A sheet-metal control panel closes the front of a machine base, and its two end plates need something solid to screw to. This piece stands on the front end of each side member and does that job, left and right alike: 400 a year.

Take the lower of the member's two M5 threads as datum, on the member's end face, with z up. The second thread is at z 34, and both are 10 deep. The panel's end plate stands upright with its inner face 9.5 to the outside of the threads. Its two holes, for M4, are 9 ahead of the member's face, at z -16 and z 22. The sloping panel leaves about 26 ahead of the member at the top of this zone.

It carries the panel's weight and a hand's 100 N on the stop button. Indoors, dry.

Two sets of screws cross here at right angles, so the simplest answer is a solid block, milled from 6061-T6 plate: 18.9 wide, 18 deep and 66 high. Half its width is 9.45 mm, which brings its side to within 0.05 mm of the end plate, so the M4 screws hardly pull the sheet.

The M5 screws go in from the front, with heads sunk 6 mm so that nothing stands out toward the panel. That leaves 12 mm under the head, and an M5 x 20 then reaches 8 mm into the member.

The M4 threads pass right across the block, one below the M5 holes and one between them. Because they are open at both sides and the block is symmetrical, one piece serves left and right and one jig taps it.

The part in OpenSCAD (millimetres):

```openscad
// Panel block.

$fn = 96;

CLEAR = 5.5;  // M5, ISO 273, medium
SINK = 9.5;   // counterbore for M5 ISO 4762 heads
FOOT_H = 25;
PLATE_T = 10;
PLATE_Z = FOOT_H + PLATE_T;
MEMBER_END_H = [37, 71];
CHEEK_SCREW_Y = -9;
CHEEK_SCREW_Z = [56, 94];
// panel blocks
BLOCK_W = 18.9;
BLOCK_D = 18;
BLOCK_Z = [48, 114];

eps = 0.01;

// Hole down from the origin, open at the top.
module drilled(d, depth) {
    translate([0, 0, -depth])
        cylinder(d = d, h = depth + eps);
}

module counterbored(sink, depth) {
    drilled(SINK, sink);
    drilled(CLEAR, depth);
}

// Origin: lower edge of the face that seats on the member.
module panel_block() {
    low = BLOCK_Z[0];
    high = BLOCK_Z[1];

    difference() {
        translate([-BLOCK_W / 2, -BLOCK_D, 0])
            cube([BLOCK_W, BLOCK_D, high - low]);

        for (h = MEMBER_END_H)
            translate([0, -BLOCK_D, PLATE_Z + h - low])
                rotate([90, 0, 0])
                    counterbored(6, BLOCK_D + eps);

        for (z = CHEEK_SCREW_Z)
            translate([BLOCK_W / 2, CHEEK_SCREW_Y, z - low])
                rotate([0, 90, 0])
                    drilled(4, BLOCK_W + eps);
    }
}

panel_block();
```
